When the lid of a pool cleaner shuts, dirty water in the filter basket must not slip over the basket's rim past the filter. The rim is a rectangle 126 × 192 mm outside, with 5 mm corner radii and a 2.5 mm wall. Above it, on the same centre, the lid has a flat ASA face of 132 × 198 mm. Shut, the two are 4.2 mm apart, give or take 0.7 mm. The seal stays with the lid, which an owner opens and shuts by hand every few days, in chlorinated water. Yearly need: 40,000.

The gap varies by 1.4 mm in all, and a hand has to close it, so the seal must be soft and thick. A frame cut from closed-cell EPDM sponge does this: it takes up little water, stands chlorine and needs only a steel-rule die. Its self-adhesive back sticks it to the lid.

At 6 mm thick it is squeezed by 1.8 mm, or 30 per cent, in the nominal gap. At the limits the squeeze is 1.1 and 2.5 mm, so it seals in the widest gap and isn't crushed flat in the narrowest.

The frame measures 130 × 196 mm outside and 116 × 182 mm inside, 7 mm wide. It covers the rim's wall with 2 mm to spare outside and 2.5 mm inside, for a basket that stands a little off centre, and it stays 1 mm inside the edge of the lid's face.

The model, in build123d:

```python
"""Basket gasket, drawn unsqueezed in its place in the robot: x runs forward from the rear axle, y across from the middle, z up from the treads.
The rim's centre lies at x = 131, y = 0, and its top at z = 244."""

import math
from build123d import *

GASKET, GASKET_SQUEEZE = 6, 1.8  # sponge under the lid; it still seals when the mouldings stack up 0.7 high or low
THROAT_X = 131
BASKET_X = THROAT_X
BASKET = (138, 204)
BASKET_TOP = 244
COLLAR_INSET = 6
BASKET_GASKET, DIP_Z = (2, -5), BASKET_TOP + GASKET - GASKET_SQUEEZE


def box(x0, x1, y0, y1, r=0):
    """The corners of a rectangle, rounded by r."""
    return [(x0, y0, r), (x1, y0, r), (x1, y1, r), (x0, y1, r)]


def centred(x, y, length, width, r=0):
    return box(x - length / 2, x + length / 2, y - width / 2, y + width / 2, r)


def rounded(corners, z=0, grow=0):
    """Corners (x, y[, radius]) moved outward by grow, at height z: for each, a point, or an arc's start, middle, end and centre."""
    points = [Vector(c[0], c[1], z) for c in corners]
    turn = math.copysign(1, sum(a.X * b.Y - a.Y * b.X for a, b in zip(points, points[1:] + points[:1])))
    marks = []
    for k, (p, corner) in enumerate(zip(points, corners)):
        u, v = (p - points[k - 1]).normalized(), (points[(k + 1) % len(points)] - p).normalized()
        m, n = (Vector(w.Y, -w.X) * turn for w in (u, v))
        mitre, convex = (m + n) / (1 + m.dot(n)), math.copysign(1, u.cross(v).Z * turn)
        p = p + mitre * grow
        if len(corner) < 3 or not corner[2]:
            marks.append([p])
            continue
        r = max(corner[2] + convex * grow, 0.3) * convex
        centre = p - mitre * r
        marks.append([centre + m * r, centre + mitre.normalized() * r, centre + n * r, centre])
    return marks


def outline(corners, z=0, grow=0, move=lambda p: p):
    marks = [[move(p) for p in mark[:3]] for mark in rounded(corners, z, grow)]
    edges = []
    for a, b in zip(marks, marks[1:] + marks[:1]):
        edges += [Edge.make_three_point_arc(*a)] if len(a) > 1 else []
        edges.append(Edge.make_line(a[-1], b[0]))
    return Wire(edges)


COLLAR_PLAN = centred(BASKET_X, 0, *(size - 2 * COLLAR_INSET for size in BASKET), 5)


def gasket_outlines(plan, edges):
    """The outer and the inner edge of a gasket over a rim."""
    (x0, y0, r), (x1, y1, _) = plan[0], plan[2]
    return [box(x0 - grow, x1 + grow, y0 - grow, y1 + grow, max(r + grow, 2)) for grow in edges]


plan = COLLAR_PLAN
edges = BASKET_GASKET
top = DIP_Z

outer, inner = gasket_outlines(plan, edges)
with BuildPart() as frame:
    with BuildSketch(Plane.XY.offset(top - GASKET)):
        add(Face(outline(outer)))
        add(Face(outline(inner)), mode=Mode.SUBTRACT)
    extrude(amount=GASKET)

result = frame.part
```
